One of two hinged covers that the installer pinches shut to wire a network jack. Sizes in mm: y back from the jack's face, z up from the cable's axis, where the covers meet.

- Hinge: seats 2.4 wide at y 14.9, z 8.2, in lugs from x 6.1 to 7.2 each side; 40 N a pin.
- A panel latch, x ±4.85, works above the hinge and must stay free.
- The jack's side pads, out to x ±8.4, end at y 13.4, in line with this cover's side walls. From each a tab runs on, centred on z 0: 6.4 high as far as y 14.2, then tapering to 4.6 at y 15.3. The side walls must clear both.
- A wire cap, 14.5 × 15.4, has its back at y 25.8 when seated, with rear edges of radius 1.2. This cover drives it forward with 80 N from 2.7 off its seat.
- The other cover has spring hoops, outer faces at x ±7.25. Their eyes span y 27.95 to 29.85 and end at z 7.4. They must catch whichever cover shuts first, and be freed with a small blade.
- Cable 5 to 7 leaves behind.
- Jack at most 19 wide; top below z 13.
- V-0; 1,000,000 a year.

PC-ABS V0 gives a tough shell with walls of 1.05, moulded in two plates.

A pin held only by the side wall would hang free through the lug. Each pin, 2.2 thick, is therefore also held by an inner stay, and the lug sits between the two. The plate is cut back in front to clear the latch.

Two webs, 1.2 thick and braced by the rear wall, push the cap. They end in a 15° ramp on its rounded edge, which drives the cap over the last of the stroke.

Inside each side wall a barb reaches x 6.75, a bite of 0.5 under the hoop, with 0.15 of play. It has one lead-in from below and one from behind, so either cover may shut first. Windows of 1.5 × 2.3 above the barbs let the mould's pins form the catch faces, and later admit the blade. Three ribs, 0.2 high, give grip.

The part in FreeCAD (millimetres):

```python
"""Upper cover."""

import FreeCAD as App
import Part
from FreeCAD import Vector
from math import radians, sin, tan

DRAFT = 0.5
LEAN = tan(radians(DRAFT))
WALL, EDGE_R = 1.05, 0.3
FIT, PLAY, CATCH_PLAY = 0.1, 0.2, 0.15  # room round pieces that sit still, round pieces that move, and behind barbs
FACE_W = 14.5
LIP_Z = 8.7
PAD_R = 0.6
TAB_H, TAB_KNEE, TAB_END, TAB_END_H = 6.4, 14.2, 15.3, 4.6
PIVOT_Y, PIVOT_Z, PIN_D = 14.9, 8.2, 2.2
BARB_LAND = 0.3
BLOCK_H = 14.5
BLOCK_BACK = 18.2
TOWER_END = 24.5
CAP_H = 15.4
CAP_T = 1.2
CAP_R = 1.2
CAP_BACK = TOWER_END + FIT + CAP_T
CABLE_HOLE = 7.2
COVER_X, COVER_IN, COVER_Z, COVER_R, SEAM = 8.4, 7.35, 10.6, 1.2, 0.05
COVER_FRONT, COVER_NOTCH = 13.6, 18.5
RIB_Y, RIB_PITCH, RIB_L, RIB_W, RIB_H, RIBS = 23.7, 2.35, 13.0, 0.7, 0.2, 3
WINDOW_Y, WINDOW_L, WINDOW_W = 29.2, 2.3, 1.5
STAY_X, STAY_T, STAY_LOW, STAY_TOP, STAY_END = 4.95, WALL, 7.8, 10.1, 23.0  # a stay holds each pin's inner end, beside the latch
PRESS_X, PRESS_T, PRESS_R, CAM_ANGLE, CAM_RISE = 4.45, 1.2, 0.3, 15, 0.4  # press webs, which end their stroke on a ramp
HOOP_X = 7.25
HOOP_Y = 28.9
HOOP_EYE, HOOP_BAR, HOOP_CATCH, HOOP_BITE, HOOP_BARB = 1.9, 1.25, 7.4, 0.5, 0.8
COLLAR_BORE, COLLAR_Y, COLLAR_END = CABLE_HOLE / 2, 31.3, 35.2  # for cable of 5 to 7
TIE_W = 2.6
SADDLE_LIP = 0.6
SADDLE_END = COLLAR_END + TIE_W + SADDLE_LIP
GATE_X, GATE_Z = 5.3, 7.4  # the catches swing in through two gaps in the upper cover's rear wall
COVER_NOSE = [(TAB_END + PLAY, SEAM), (TAB_END + PLAY, (TAB_END_H + PLAY) / 2), (TAB_KNEE + FIT, TAB_H / 2 + PLAY + FIT),
              (COVER_FRONT, TAB_H / 2 + PAD_R), (COVER_FRONT + 0.1, LIP_Z), (14.9, COVER_Z)]
UPPER_TAIL = [(31.2, COVER_Z), (32.4, 9.1), (33.8, 2.6), (35.1, -0.5), (35.2, -5.4), (34.9, -7.6),
              (33.6, -8.3), (33.3, -5.2), (32.7, -2.2), (30.4, SEAM)]  # the legs lie just outside the lower cover's swing
LOWER_TAIL = [(30.1, COVER_Z), (32.4, 8.2), (32.45, 2.3), (30.2, SEAM)]
UPPER_ROOM = [(30.7, COVER_Z - WALL), (31.4, 8.6), (32.7, 2.3), (33.9, -0.7), (34.0, -COVER_Z)]
UNDER = COVER_Z - WALL
NOTCH_X = COVER_IN + WALL * LEAN


def extruded(points, direction):
    """A prism on the closed polygon through the points."""
    return Part.Face(Part.makePolygon([*points, points[0]])).extrude(direction)


def side_prism(outline, x, width):
    """A side outline of (y, z) points, extruded from x."""
    return extruded([Vector(x, y, z) for y, z in outline], Vector(width, 0, 0))


def drafted_bar(x, low, low_half, top, top_half):
    """A long bar along y, centred on x, with its half widths at the heights low and top."""
    y = -COLLAR_END
    return extruded(
        [Vector(x - low_half, y, low), Vector(x + low_half, y, low), Vector(x + top_half, y, top), Vector(x - top_half, y, top)],
        Vector(0, 3 * COLLAR_END, 0),
    )


def both_sides(shape):
    """The shape and its mirror image across the middle."""
    return [shape, shape.mirror(Vector(0, 0, 0), Vector(1, 0, 0))]


def cover_prism(outline, half_width, radius=0):
    """A side outline drawn across a cover: half_width to each side at the plate, and wider by the draft toward the seam."""
    side = side_prism(outline, -FACE_W, 2 * FACE_W)
    if radius:
        upper = [e for e in side.Edges if e.CenterOfMass.z > COVER_Z / 2 and abs(e.CenterOfMass.x) < FIT]
        side = side.makeFillet(radius, upper)
    drafted = drafted_bar(0, -COVER_Z, half_width + 2 * COVER_Z * LEAN, COVER_Z + WALL, half_width - WALL * LEAN)
    return side.common(drafted)


def cover_room(back):
    """The inside of a cover, open toward the front."""
    return cover_prism([(0, -COVER_Z), (0, UNDER), *back], COVER_IN)


def cover_shell(tail, back):
    """What both covers share: plate, side walls, half a cable collar, pivot pins, grip ribs and press webs."""
    collar_r, face, cam = COLLAR_BORE + WALL, CAP_BACK + CAM_RISE, radians(CAM_ANGLE)
    neck = PIVOT_Z + (PIN_D - FIT) / 2
    foot = CAP_H / 2 - CAP_R - (CAP_R + CAM_RISE) / tan(cam) + (CAP_R + SEAM) / sin(cam)  # of the ramp, which is tangent to the cap's shoulder
    room = cover_room(back)

    # its front edge cams the cap home, and it is braced by the rear wall
    ramp = face - (UNDER - foot) * tan(cam)
    web = side_prism(
        [(ramp, UNDER), (face, foot), (face + foot * LEAN, FIT), (COLLAR_END, FIT), (COLLAR_END, UNDER)],
        PRESS_X - PRESS_T,
        2 * PRESS_T,
    )
    corner = min(web.Edges, key=lambda e: e.CenterOfMass.distanceToPoint(Vector(PRESS_X, face, 0)))
    web = web.makeFillet(PRESS_R, [corner])
    drafted = drafted_bar(PRESS_X, 0, PRESS_T / 2 - UNDER * LEAN, UNDER, PRESS_T / 2)
    press = web.common(drafted).common(room)

    above_seam = Part.makeBox(
        3 * COLLAR_END, 3 * COLLAR_END, COVER_Z, Vector(-1.5 * COLLAR_END, -1.5 * COLLAR_END, SEAM)
    )
    collar = Part.makeCylinder(
        collar_r, COLLAR_END - COLLAR_Y, Vector(0, COLLAR_Y, 0), Vector(0, 1, 0)
    ).common(above_seam)
    # the collar's root
    root_w = 2 * collar_r + WALL
    collar_root = Part.makeBox(
        root_w, LOWER_TAIL[2][0] - COLLAR_Y, COLLAR_BORE, Vector(-root_w / 2, COLLAR_Y, SEAM)
    )
    outer = cover_prism(COVER_NOSE + tail, COVER_X, COVER_R)
    outer = outer.makeFillet(
        EDGE_R,
        [e for e in outer.Edges if e.CenterOfMass.z > COVER_Z / 2 and abs(e.CenterOfMass.x) > COVER_IN],
    )
    bore = Part.makeCylinder(COLLAR_BORE, COLLAR_END, Vector(0, 0, 0), Vector(0, 1, 0))
    # the plate is cut back round the latch and the lugs
    notch = Part.makeBox(2 * NOTCH_X, 2 * COVER_NOTCH, WALL, Vector(-NOTCH_X, -COVER_NOTCH, UNDER))
    notch = notch.makeFillet(
        COVER_R / 2, [e for e in notch.Edges if abs(e.CenterOfMass.z - UNDER - WALL / 2) < 0.01]
    )
    pin = Part.makeCylinder(
        PIN_D / 2, COVER_IN + PLAY - STAY_X, Vector(STAY_X, PIVOT_Y, PIVOT_Z), Vector(1, 0, 0)
    )
    stay = side_prism(
        [(PIVOT_Y, BLOCK_H / 2 + FIT), (BLOCK_BACK - FIT, STAY_LOW), (STAY_END, STAY_LOW), (STAY_END + WALL, STAY_TOP),
         (COVER_NOTCH, STAY_TOP), (PIVOT_Y + PIN_D / 2, neck), (PIVOT_Y, neck)],
        STAY_X,
        STAY_T,
    )
    ribs = []
    rib_x, rib_top = (RIB_L - RIB_W) / 2, RIB_W / 2 - RIB_H
    for i in range(RIBS):
        y = RIB_Y + (i - (RIBS - 1) / 2) * RIB_PITCH
        bar = side_prism(
            [(y - RIB_W / 2, COVER_Z), (y + RIB_W / 2, COVER_Z), (y + rib_top, COVER_Z + RIB_H), (y - rib_top, COVER_Z + RIB_H)],
            -rib_x,
            2 * rib_x,
        )
        ends = []
        for side in (-1, 1):
            centre = Vector(side * rib_x, y, COVER_Z)
            end = Part.makeCone(RIB_W / 2, rib_top, RIB_H, centre, Vector(0, 0, 1), 180)
            ends.append(end.rotated(centre, Vector(0, 0, 1), -90 * side))
        ribs.append(bar.multiFuse(ends).removeSplitter())
    return (
        collar.multiFuse([collar_root, outer])
        .cut(bore)
        .cut(room)
        .cut(notch)
        .multiFuse([*both_sides(pin), *both_sides(stay), *ribs, *both_sides(press)])
        .removeSplitter()
    )


def rear_gaps():
    """What the upper cover's rear wall leaves open: all below the seam, and a gap for each catch."""
    start = WINDOW_Y + WINDOW_L / 2
    between = drafted_bar(0, SEAM, GATE_X, SEAM + COVER_Z, GATE_X + COVER_Z * LEAN)
    return cover_prism([(start, -COVER_Z), (start, GATE_Z), (SADDLE_END, GATE_Z), (SADDLE_END, -COVER_Z)], COVER_IN).cut(between)


tip, root, catch = HOOP_X - HOOP_BITE, COVER_IN + PLAY, HOOP_CATCH - CATCH_PLAY
front = HOOP_Y - HOOP_EYE / 2 + PLAY
# with a lead-in from below and one from behind, so that either cover may shut first
lead_in = extruded(
    [Vector(root, front, 0), Vector(tip, front, 0), Vector(tip, front + HOOP_BARB, 0),
     Vector(root, front + HOOP_BARB + HOOP_BAR, 0)],
    Vector(0, 0, COVER_Z),
)
barb = extruded(
    [Vector(root, front, catch), Vector(tip, front, catch), Vector(tip, front, catch - BARB_LAND),
     Vector(root, front, catch - 1.5 * HOOP_BAR)],
    Vector(0, WINDOW_L, 0),
).common(lead_in)
# windows, through which the catches are pried
window = Part.makeBox(
    WINDOW_W, WINDOW_L, WALL, Vector(NOTCH_X - WINDOW_W, WINDOW_Y - WINDOW_L / 2, UNDER)
)
cover = cover_shell(UPPER_TAIL, UPPER_ROOM).cut(rear_gaps())
for opening in both_sides(window):
    cover = cover.cut(opening)
cover = cover.multiFuse(both_sides(barb)).removeSplitter()

result = cover
Part.show(result)
```
